Design the pressure head of a three-plunger water pump, 8,000 a year. Datum: the joint face, at the middle plunger's axis. Plungers are 20 mm, 34 mm apart, and reach 52.2 mm forward. Around each, a seal case fills 33 mm diameter to 10 mm forward, where the head must hold it down, then 28 mm to 21 mm; a 28 × 6 mm seal follows. A groove in the case at 17.7 mm must drain to the inlet. Eight M8 × 70 screws sit at ±17 and ±51 mm across, ±18.75 mm high, and need 15 mm of grip behind the joint.

Each plunger needs an inlet and a discharge valve. Each valve takes a 22 mm bore with a 15 mm hole in its floor, 35 mm below an M27 × 1.5 plug whose 24 mm nose seals 16.7 mm down. Both ends need a 1/2 NPT inlet and a 3/8 NPT outlet. Water is at 172 bar, in two chambers at once.

The head must hold 172 bar in wet service, and passages fill much of it. I hot forge it in CW617N brass, machine it and chrome plate it. A solid block would turn mostly to chips.

The outside follows the bores: round towers above for the discharge valves, barrels in front for the inlets, all with forging draft. Chambers are 24 mm with at least 7 mm of wall along most of their length, so hoop stress there is about 40 MPa. Where the 9 mm riser breaks in, it peaks at about three times that, less 11 MPa of lengthwise stress and plus the water's own 17 MPa: near 125 MPa at every stroke, close to the forged brass's yield of about 140 MPa. Walls thin to 4.6 mm at each chamber's front edge, and to 1.9 mm between each discharge valve's 22 mm bore and the screw holes beside it. Sample heads must therefore pass a pressure-cycling test at 172 bar before production starts. Every passage is a straight drilling. A 13 mm gallery feeds the inlets, and a 7 mm one collects the discharge. A 9 mm riser joins each inlet pocket to its chamber.

Seal bores open with 20° cones so that the rings aren't cut. A 2.5 mm hole, tilted 20°, drains each seal case to the inlet; it needs a long drill in a jig. Screw bosses are 55 mm deep, which leaves the 15 mm of grip. Ports are bored and threaded to the taper, with crests 0.2 mm under full form, so they need sealant.

CAD program (build123d, mm):

```python
"""Head."""

from math import radians, tan
from build123d import *

PITCH = 34
BORES = (-PITCH, 0, PITCH)
HEAD_SCREWS = [(k * PITCH / 2, z) for z in (18.75, -18.75) for k in (-3, -1, 1, 3)]
DRAFT, CORE_DRAFT, FORGE_DRAFT, STOCK, FORGE_STOCK = 1.5, 2.5, 3.5, 0.5, 1.5
LEAN, CORE_LEAN, FORGE_LEAN = (tan(radians(a)) for a in (DRAFT, CORE_DRAFT, FORGE_DRAFT))
LEAD_ANGLE = 20
LEAD_IN = 0.6
SEAT_LEAD = 0.85
M27 = (27, 1.5, 25.5)
NPT_1_2, NPT_3_8, NPT_TAPER = (21.3, 1.814, 17.5), (17.1, 1.411, 14), 1 / 16  # 1/2-14 and 3/8-18 NPT at the port's face, ASME B1.20.1; bored to the taper
NPT_TURNS = 8
NPT_RUN_OUT = 2.5
NPT_HEIGHT = 0.69
PLUNGER_D = 20
SCREW_BOSS, SPOT_FACE, WEB_X, BARREL_TOP = 55, 15, 55, -16.5
BACK_Y, WEB_Y, DOME_Y, TOWER_Y, INLET_Y, BARREL_END = -10, -49, -44, -39, -15, -59.5
CHAMBER_R, TOP_Z, VALVE_Z, PORT_X, OUTLET_BOSS, INLET_BOSS, PARTING_Z = 19, 55, 36, 66.5, 28, 32, 10.5
PORTS, PORT_CHAMFER = [(INLET_Y, -VALVE_Z, NPT_1_2), (TOWER_Y, VALVE_Z, NPT_3_8)], 0.6  # y, z, thread
GALLERIES = [(INLET_Y, -VALVE_Z, 13), (TOWER_Y, VALVE_Z - 3.5, 7)]  # y, z, diameter
CHAMBER, THROAT, RISER, RISER_Y = (24, 42), (15, 47), (9, 31), TOWER_Y + 2.9  # diameter, depth
HP_SEAL = (PLUNGER_D, 28, 6)
CASE_L = 21
COLLAR_D = 33
BLEED_Y, BLEED_D, BLEED_TILT, BLEED_L = -17, 2.5, 20, 20
VALVE_D = 22
VALVE_DEPTH = 35
PLUG_BORE, PLUG_BORE_AT, SEAT_BORE_AT = 24, 12.4, 27.5  # from the face; the seat's O-ring passes clear of the cross holes
PLUG_TAPPED = 10
BOLT_HOLE = 8.5
FORWARD, BACKWARD, SIDES = Rot(90, 0, 0), Rot(-90, 0, 0), (Rot(0, -90, 0), Rot(0, 90, 0))
ON_BASE, CUT = (Align.CENTER, Align.CENTER, Align.MIN), Mode.SUBTRACT


def outline(*corners):
    """A polygon; a corner's third number is its radius."""
    with BuildSketch() as sketch:
        with BuildLine():
            Polyline(*[c[:2] for c in corners], close=True)
        make_face()
        for u, v, radius in (c for c in corners if len(c) == 3):
            fillet(sketch.vertices().sort_by_distance((u, v, 0))[0], radius)
    return sketch.sketch


def mirrored(corners):
    return [(-u, *rest) for u, *rest in corners[::-1]]


def spun(*corners):
    """An outline of (r, z) revolved about z."""
    with BuildPart() as part:
        with BuildSketch(Plane.XZ):
            add(outline(*corners))
        revolve(axis=Axis.Z)
    return part.part


def drilled(d, depth, point=140):
    """A hole from z = 0 downward, with its drill point."""
    return spun((0, 0), (d / 2, 0), (d / 2, -depth), (0, -depth - d / 2 / tan(radians(point / 2))))


def tapped(thread, depth, point=140):
    return drilled(thread[0], depth, 180) + drilled(thread[2], depth + 1.6 * thread[1], point)


def pipe_thread(thread, play=0):
    """A taper thread at its major diameter, from z = 0 downward."""
    d, length = thread[0] - play, NPT_TURNS * thread[1]
    return spun((0, 0), (d / 2, 0), ((d - length * NPT_TAPER) / 2, -length), (0, -length))


def pipe_bore(thread):
    """The outline of a port's countersink and taper bore."""
    d, pitch, _ = thread
    mouth, r = d / 2 + PORT_CHAMFER, d / 2 - NPT_HEIGHT * pitch
    return [(mouth, 0), *[(r - depth * NPT_TAPER / 2, -depth) for depth in (mouth - r, (NPT_TURNS + NPT_RUN_OUT) * pitch)]]


def seal_bore(d, depth, lead=LEAD_IN):
    return spun((0, 0), (d / 2 + lead, 0), (d / 2, -lead / tan(radians(LEAD_ANGLE))), (d / 2, -depth), (0, -depth))


def blended(radius, body, *others):
    """The others added to the body, filleted where they meet."""
    with BuildPart() as part:
        add(body)
        add(others)
        fillet(new_edges(body, *others, combined=part.part), radius)
    return part.part


def head_forging():
    """Outlet towers, plunger chambers and inlet barrels; the dies open along y."""
    def gallery(y, z, d):
        return Pos(0, y, z) * SIDES[1] * spun((0, -PORT_X - 2), (d / 2, -PORT_X - 2, 4), (d / 2, PORT_X + 2, 4), (0, PORT_X + 2))

    def screw_boss(parting, r):
        return spun((0, -FORGE_STOCK), (6.7, -FORGE_STOCK, 1.4), (r, -parting, 50), (7.3, SCREW_BOSS + FORGE_STOCK, 1.4), (0, SCREW_BOSS + FORGE_STOCK))

    def row(radius, body):
        return blended(radius, *[Pos(x, 0) * body for x in BORES])

    upper, lower, front, back = FORWARD * Rot(0, 0, -90), FORWARD * Rot(0, 0, 90), FORGE_STOCK - BARREL_END, BACK_Y + FORGE_STOCK
    towers = row(3, Pos(0, TOWER_Y) * Rot(0, 0, 90) * spun((0, 10), (CHAMBER_R, 10, 9), (CHAMBER_R, TOP_Z + 2), (0, TOP_Z + 2)))
    towers = blended(2.5, towers, gallery(TOWER_Y, VALVE_Z, OUTLET_BOSS))
    towers = blended(1.8, towers, *[Pos(x, 0, z) * upper * screw_boss(TOWER_Y, 9.2) for x, z in HEAD_SCREWS if z > 0])
    barrels = row(4, Pos(0, 0, -VALVE_Z) * upper * spun((0, 6), (20.2, 6, 7), (21, -INLET_Y, 10), (18.2, front), (0, front)))
    barrels = blended(2.5, barrels, gallery(INLET_Y, -VALVE_Z, INLET_BOSS))
    barrels = blended(1.5, barrels, *[Pos(x, 0, z) * lower * screw_boss(INLET_Y, 9.9) for x, z in HEAD_SCREWS if z < 0])
    with BuildPart() as web:
        with BuildSketch(), Locations((0, (TOWER_Y + INLET_Y) / 2)):
            side = [(WEB_X - 60 * FORGE_LEAN, -60), (WEB_X, 0, 30), (WEB_X - 60 * FORGE_LEAN, 60)]
            add(outline(*side, *mirrored(side)))
        extrude(amount=45, dir=(0, TOWER_Y - INLET_Y, 2 * PARTING_Z), both=True)
        with BuildSketch(Plane.YZ):
            add(outline((back, -24, 5), (back, 21, 5), (TOWER_Y, 23, 20), (WEB_Y, 22, 5), (WEB_Y, -24, 5)))
        extrude(amount=WEB_X + 5, both=True, mode=Mode.INTERSECT)
        fillet([e for e in web.edges(Select.NEW) if abs(e.center().X) > 1], 4)
    chambers = blended(2.5, web.part, *[Pos(x, DOME_Y) * lower * Solid.make_sphere(CHAMBER_R) for x in BORES])
    return blended(1.2, blended(1, chambers, towers), barrels)


VALVES = [Pos(x, BARREL_END, -VALVE_Z) * FORWARD for x in BORES] + [Pos(x, TOWER_Y, TOP_Z) for x in BORES]
PORT_FACES = [(Pos(0, y, z) * turn * Pos(0, 0, PORT_X), size) for y, z, size in PORTS for turn in SIDES]
BLEEDS = [Pos(x, BLEED_Y, 1 - HP_SEAL[1] / 2) * Rot(-BLEED_TILT, 0, 0) for x in BORES]  # return to the inlet what passes the main seal

with BuildPart() as passages:
    with Locations([Pos(x, BACK_Y) * BACKWARD for x in BORES]):
        Cylinder(COLLAR_D / 2 + 0.25, -BACK_Y, align=ON_BASE)
        add([seal_bore(HP_SEAL[1], CASE_L + BACK_Y + HP_SEAL[2]), drilled(*CHAMBER)])
    with Locations(VALVES):
        add(tapped(M27, PLUG_TAPPED, 180) + drilled(*THROAT))
        add(Pos(0, 0, -PLUG_BORE_AT) * seal_bore(PLUG_BORE, SEAT_BORE_AT - PLUG_BORE_AT))
        add(Pos(0, 0, -SEAT_BORE_AT) * seal_bore(VALVE_D, VALVE_DEPTH - SEAT_BORE_AT, SEAT_LEAD))
    with Locations([(x, RISER_Y) for x in BORES]):
        add(drilled(*RISER))
    with Locations(BLEEDS):
        add(drilled(BLEED_D, BLEED_L))
    for place, thread in PORT_FACES:
        bore = pipe_bore(thread)
        with Locations(place):
            add(pipe_thread(thread) + spun((0, 0), *bore, (0, bore[-1][1])) + drilled(thread[2], STOCK - bore[-1][1]))
    for y, z, d in GALLERIES:
        with Locations(Pos(0, y, z) * SIDES[1]):
            Cylinder(d / 2, 2 * PORT_X)
    with Locations([Pos(x, -SCREW_BOSS, z) * FORWARD for x, z in HEAD_SCREWS]):
        Cylinder(SPOT_FACE / 2, 10, align=ON_BASE)
        add(drilled(BOLT_HOLE, SCREW_BOSS + 1))
with BuildPart() as part:
    add(head_forging())
    with BuildSketch(Plane.YZ):
        add(outline((0, -60), (0, TOP_Z), (-70, TOP_Z), (-70, BARREL_TOP), (BARREL_END, BARREL_TOP), (BARREL_END, -60)))
    extrude(amount=PORT_X, both=True, mode=Mode.INTERSECT)
    add(passages.part, mode=CUT)

result = part.part
```
